Each pump rotor's inlet end runs in a roller bearing, 90 mm outside and 20 mm long. This part seats it and an 80 x 8 mm grease seal in the rear plate.

From the plate's boss face, its bore is 100 mm and 38 deep. The bearing reaches from 18 mm deep to 2 mm outside. The seal lies 21 to 29 mm deep, with its stop on the inner side. A slinger, 78 mm across, turns from 33 mm inward.

An outer cover touches the bearing's ring with its 90 mm spigot, 8 mm long. It delivers grease 47.5 mm from the axis; this must enter behind the bearing and leave only through the rollers. The cover's face is plain; the plate's has an O-ring.

Four M10 threads lie on a 150 mm circle, at 45°. The second rotor is 144 mm away. 3,500 rpm; 100 a year.

Two seats and a grease path have to fit in a 100 mm bore. On the turned C45 body, the 99.96 mm spigot and 90 mm bearing seat are ground in one holding, so they run true.

Behind the bearing's shoulder, open to 82 mm, is a 3 mm room, then the 80 mm seal seat with a 72 mm stop. The spigot ends 31 mm deep, 2 mm short of the slinger.

A gallery in the outer face, 100 mm across and 2.5 mm deep, collects the grease. One 10 mm flute along the bearing seat carries it to the room behind. With the seal on one side, it can only go out through the rollers.

The flange is 10 mm thick: 2 mm of bearing plus the 8 mm spigot. Its outer face has a groove 3.1 mm deep for a 4 mm O-ring. A flat at 71.5 mm clears the neighbour by 1 mm.

CAD program (build123d, mm):

```python
"""Rear holder.

z = 0 is the bearing's shoulder, 18 mm inside the plate's boss face; z points outward, to the cover.
"""

import math
from build123d import *

UP = (0, 0, 1)
DOWN = (0, 0, -1)
FAR = (0, 1, 0)
REAR = (1, 0, 0)
CUT = Mode.SUBTRACT
NPT_14, NPT_12, NPT_34 = 13.7, 21.3, 26.7  # ASME B1.20.1: 1/4, 1/2 and 3/4 in
R_14, R_12, R_114 = 13.16, 20.96, 41.91  # ISO 7-1: 1/4, 1/2 and 1 1/4 in
FILLER_THREAD = 30  # M30 x 1.5
UNC_12 = 12.7  # 1/2-13 UNC
PITCH = {4: 0.7, 5: 0.8, 6: 1, 8: 1.25, 10: 1.5, 12: 1.75, 14: 2, 16: 2, UNC_12: 1.954,
         NPT_14: 1.411, NPT_12: 1.814, NPT_34: 1.814, R_14: 1.337, R_12: 1.814, R_114: 2.309, FILLER_THREAD: 1.5}
TAP_DRILL = {R_14: 11.5, R_12: 18.75, R_114: 39.5}
DRILL_POINT = 0.3  # its height in diameters
CLEAR = {4: 4.5, 5: 5.5, 6: 6.6, 8: 9, 10: 11, 12: 13.5, UNC_12: 13.5, 14: 15.5, 16: 17.5}
DOWEL_SLOT_L = 14  # overall length of a slot for a dowel
SLIP = 0.04
CORD, GROOVE_W, GROOVE_DEEP = 4, 5.2, 3.1  # face O-rings, squeezed 22%
LEAD_IN, EDGE = 1, 0.5  # chamfers where a fit begins, and on other machined edges
UNDERCUT = (2.5, 0.3, 0.8)  # DIN 509 E where a ground seat ends: width, depth, radius
REAR_X = 1570
LIP_SEAL_D = 80
HOLDER_FLANGE_D = 176
HOLDER_CIRCLE = 150
HOLDER_FLAT = 71.5
GREASE_SEAL_L = 8
GREASE_SEAL_STOP_D = 72
FLOAT_X = 1616
FLOAT_D = 90
REAR_HOLDER_D, REAR_HOLDER_T, REAR_HOLDER_LIP, FLOAT_SHOULDER_D = 100, 10, 13, 82
GREASE_GALLERY = (100, 2.5)
GREASE_ROOM_L = 3
GREASE_FLUTE_D, GREASE_FLUTE_R = 10, 42.5
REAR_RING = 110
REAR_BOSS_L = 64
GREASE_COVER_X = REAR_X + REAR_BOSS_L + REAR_HOLDER_T


def at(origin, way=UP, turn=0):
    """A place whose z points along way, turned about it."""
    across = FAR if abs(way[0]) > 0.5 else REAR
    return Plane(origin, x_dir=across, z_dir=way).location * Rot(0, 0, turn)


def polar(r, angle):
    return r * math.cos(math.radians(angle)), r * math.sin(math.radians(angle))


def bolt_circle(d, n):
    """Places that straddle the centre lines."""
    return [polar(d / 2, (k + 0.5) * 360 / n) for k in range(n)]


def rounds(places, way, d, length, mode=Mode.ADD):
    with Locations(*[at(place, way) for place in places]):
        Cylinder(d / 2, length, align=(Align.CENTER, Align.CENTER, Align.MIN), mode=mode)


def drill(places, way, d, depth):
    rounds(places, way, d, depth, CUT)


def plain_hole(d, depth):
    return Solid.make_cylinder(d / 2, depth)


def tapped_hole(d, depth, drilled=None):
    return plain_hole(d, depth).fuse(plain_hole(core_size(d), core_depth(d, depth, drilled)))


def pointed_hole(d, depth):
    return plain_hole(d, depth).fuse(Solid.make_cone(d / 2, 0, DRILL_POINT * d, Plane.XY.offset(depth)))


def slotted_hole(width, depth):
    return Solid.extrude(slot(DOWEL_SLOT_L, width).face(), (0, 0, depth))


def hole_mouth(d, size):
    return Solid.make_cone(d / 2 + size, d / 2, size)


def cut_holes(table):
    """A hole table, cut as one feature; each row gives places, way, diameter and depth."""
    forms = {"tapped": tapped_hole, "pointed": pointed_hole, "slotted": slotted_hole, "led in": hole_mouth}
    add([at(place, way) * forms.get(kind, plain_hole)(*sizes) for kind, rows in table.items() for places, way, *sizes in rows for place in places], mode=CUT)


def core_size(d):
    return TAP_DRILL.get(d, d - PITCH[d])


def core_depth(d, tapped, drilled=None):
    """The core hole runs on for three pitches unless its depth is given."""
    return drilled or tapped + 3 * PITCH[d]


def lead_in(places, way, d, size):
    """A chamfer of 45 degrees at the mouths of holes."""
    cut_holes({"led in": [(places, way, d, size)]})


def disc(d, z0, z1, mode=Mode.ADD):
    rounds([(0, 0, z0)], UP, d, z1 - z0, mode)


def raised(sketch, place, way, height, mode=Mode.ADD, turn=0):
    extrude(at(place, way, turn) * sketch, height, dir=way, mode=mode)


def outline(*corners):
    """A polygon; a third number rounds that corner."""
    with BuildSketch() as sketch:
        with BuildLine():
            Polyline(*[corner[:2] for corner in corners], close=True)
        make_face()
        for u, v, radius in (corner for corner in corners if len(corner) == 3):
            fillet(sketch.vertices().sort_by_distance((u, v, 0))[0], radius)
    return sketch.sketch


def turned(*corners, mode=Mode.ADD):
    """A profile in r and z, revolved about z."""
    revolve(Plane.XZ * outline(*corners), Axis.Z, mode=mode)


def ground_seat(d, mouth, floor):
    """A bore about z with a lead-in at its mouth and an undercut at its floor."""
    (width, deep, corner), r, way = UNDERCUT, d / 2, math.copysign(1, floor - mouth)
    turned((0, mouth), (r + LEAD_IN, mouth), (r, mouth + way * LEAD_IN), (r, floor - way * width), (r + deep, floor - way * (width - 4 * deep)),
           (r + deep, floor, corner), (0, floor), mode=CUT)


def slot(length, width):
    with BuildSketch() as sketch:
        SlotOverall(length, width)
    return sketch.sketch


def edges_at(part, axis, value):
    """The edges that lie in one plane across an axis (0, 1 or 2)."""
    return ShapeList(e for e in part.edges() if all(abs(tuple(e @ t)[axis] - value) < 1e-4 for t in (0, 0.3, 0.7)))


def ring_groove(place, way, bore):
    """The groove for a round O-ring of this bore."""
    with BuildSketch(mode=Mode.PRIVATE) as groove:
        Circle((bore + CORD + GROOVE_W) / 2)
        Circle((bore + CORD - GROOVE_W) / 2, mode=CUT)
    raised(groove.sketch, place, way, GROOVE_DEEP, CUT)


def on_level(z, places):
    return [(x, y, z) for x, y in places]


def holder_flange(z0, z1):
    """A flange for four screws, with a flat on +x that clears its twin."""
    with BuildPart(mode=Mode.PRIVATE) as flange:
        disc(HOLDER_FLANGE_D, z0, z1)
        chamfer(flange.edges().filter_by(GeomType.CIRCLE), EDGE)
        split(bisect_by=Plane.YZ.offset(HOLDER_FLAT), keep=Keep.BOTTOM)
        drill(on_level(z0, bolt_circle(HOLDER_CIRCLE, 4)), UP, CLEAR[10], z1 - z0)
    add(flange.part)


REAR_HOLDER_TOP, GREASE_SEAL_Z = GREASE_COVER_X - FLOAT_X, -GREASE_ROOM_L - GREASE_SEAL_L

with BuildPart() as holder:
    holder_flange(REAR_HOLDER_TOP - REAR_HOLDER_T, REAR_HOLDER_TOP)
    disc(REAR_HOLDER_D - SLIP, -REAR_HOLDER_LIP, REAR_HOLDER_TOP)
    chamfer(edges_at(holder, 2, -REAR_HOLDER_LIP), LEAD_IN)
    disc(GREASE_SEAL_STOP_D, -REAR_HOLDER_LIP, 0, CUT)
    disc(LIP_SEAL_D, GREASE_SEAL_Z, 0, CUT)
    disc(FLOAT_SHOULDER_D, -GREASE_ROOM_L + LEAD_IN, 0, CUT)
    lead_in([(0, 0, -GREASE_ROOM_L + LEAD_IN)], DOWN, LIP_SEAL_D, LEAD_IN)
    drill([(0, 0, REAR_HOLDER_TOP)], DOWN, *GREASE_GALLERY)
    ground_seat(FLOAT_D, REAR_HOLDER_TOP - GREASE_GALLERY[1], 0)
    drill([(-GREASE_FLUTE_R, 0, REAR_HOLDER_TOP)], DOWN, GREASE_FLUTE_D, REAR_HOLDER_TOP + GREASE_ROOM_L - EDGE)
    ring_groove((0, 0, REAR_HOLDER_TOP), DOWN, REAR_RING)

result = holder.part
```
